Between a robot's battery holder and the circuit board above it we need a support that also keeps the board's solder joints off the cells. Datum: centre line x = 0, wheel axis y = 0, nose toward -y.

It rests on two posts at (±12, -31), whose M4 screws pass through it, and on two side plates that stand from x = 24 to 27 on each side, y = -25 to 16. Each plate has a tab on top, 8 mm long, centred at y = -16 and 2.4 mm high; through the sheet's spread and the play in its mount, a plate may reach up to 0.4 mm beyond x = 24 or 27.

The board covers x = ±28.5, y = -36.5 to 33.5. A switch's pins stand 1.6 mm below it around (19.5, 27), over 5.6 mm. Clip pads at (±24.3, -31.5) must stay reachable from below.

A hand may press on the board with 50 N. Pupils fit it, so it should not matter which face is up. 2,000 a year.

MDF insulates, and 3 mm of it is thicker than both the tabs and the switch's pins are long, so neither comes through. I laser-cut the carrier.

Behind y = -26 it is 58 mm wide and covers both side plates. In front it narrows to 34 mm, which holds the two post screws and leaves the clip pads free. The tab slots are 4 mm wide for 3 mm plates, to take up the allowed error, and 8.3 mm long, so they still locate the carrier lengthwise.

The switch needs one relief, 8.5 x 3 mm. I cut it on both sides, which makes the outline and all holes symmetrical, and either face can be up.

Between the side plates the span is 48 mm. A 50 N press in the middle gives 600 N mm; spread over 40 mm of the carrier's length that is 10 MPa, under half of what MDF bears, without counting the board's help.

CAD program (CadQuery, mm):

```python
"""Board carrier."""

import cadquery as cq

SHEET = 3  # MDF
PLAY, RELIEF_R = 0.3, 0.45  # of a tab in its slot; the sheet strays by 0.25
M4_HOLE = 4.3
SIDE_X = 27  # outer face
WALL_TAB_ENDS, WALL_PLAY = (-20, -12), 1  # the ends of a side plate's tab along y, and how much wider than the sheet its slot is
BOARD_FRONT = -36.5
POST_X, POST_Y = 12, -31
CLAMP_X = 17
CARRIER_X, CARRIER_SHOULDER, CARRIER_REAR = 29, -26, 34.7
SWITCH_AT = (19.5, 27)
SWITCH_SIZE = (8.5, 3.7, 3.5)


def outline(*corners):
    """A plate with a closed polygon's outline; a corner with a third number is rounded to that radius."""
    plate = cq.Workplane("XY").polyline([c[:2] for c in corners]).close().extrude(SHEET)
    for x, y, *radius in corners:
        if radius:
            plate = plate.edges(cq.selectors.NearestToPointSelector((x, y, SHEET / 2))).fillet(radius[0])
    return plate


def both_sides(*half):
    """The corners of a right half, followed by their mirror images."""
    return [*half, *[(-c[0], *c[1:]) for c in reversed(half) if c[0]]]


def mortise(length, play=PLAY):
    """The cutter of the slot for a tab of that length along x, with a relief at each corner."""
    x, y = (length + PLAY) / 2, (SHEET + play) / 2
    return (
        cq.Workplane("XY")
        .moveTo(-x, y)
        .lineTo(x, y)
        .threePointArc((x + RELIEF_R, y - RELIEF_R), (x, y - 2 * RELIEF_R))
        .lineTo(x, -y + 2 * RELIEF_R)
        .threePointArc((x + RELIEF_R, -y + RELIEF_R), (x, -y))
        .lineTo(-x, -y)
        .threePointArc((-x - RELIEF_R, -y + RELIEF_R), (-x, -y + 2 * RELIEF_R))
        .lineTo(-x, y - 2 * RELIEF_R)
        .threePointArc((-x - RELIEF_R, y - RELIEF_R), (-x, y))
        .close()
        .extrude(SHEET)
    )


carrier = outline(*both_sides((CLAMP_X, BOARD_FRONT + 0.5, 4), (CLAMP_X, CARRIER_SHOULDER, 2), (CARRIER_X, CARRIER_SHOULDER, 2),
                              (CARRIER_X, CARRIER_REAR - 2.5, 5), (0, CARRIER_REAR + 0.8, 200)))
carrier = carrier.cut(
    cq.Workplane("XY").pushPoints([(POST_X, POST_Y), (-POST_X, POST_Y)]).circle(M4_HOLE / 2).extrude(SHEET)
)
wall_slot = mortise(WALL_TAB_ENDS[1] - WALL_TAB_ENDS[0], WALL_PLAY).rotate((0, 0, 0), (0, 0, 1), 90)
for side in (1, -1):
    carrier = carrier.cut(wall_slot.translate((side * (SIDE_X - SHEET / 2), sum(WALL_TAB_ENDS) / 2, 0)))
carrier = carrier.cut(  # room for the switch's pins, whichever face is up
    cq.Workplane("XY")
    .pushPoints([(side * SWITCH_AT[0], SWITCH_AT[1]) for side in (1, -1)])
    .slot2D(SWITCH_SIZE[0], SHEET)
    .extrude(SHEET)
)

result = carrier
```
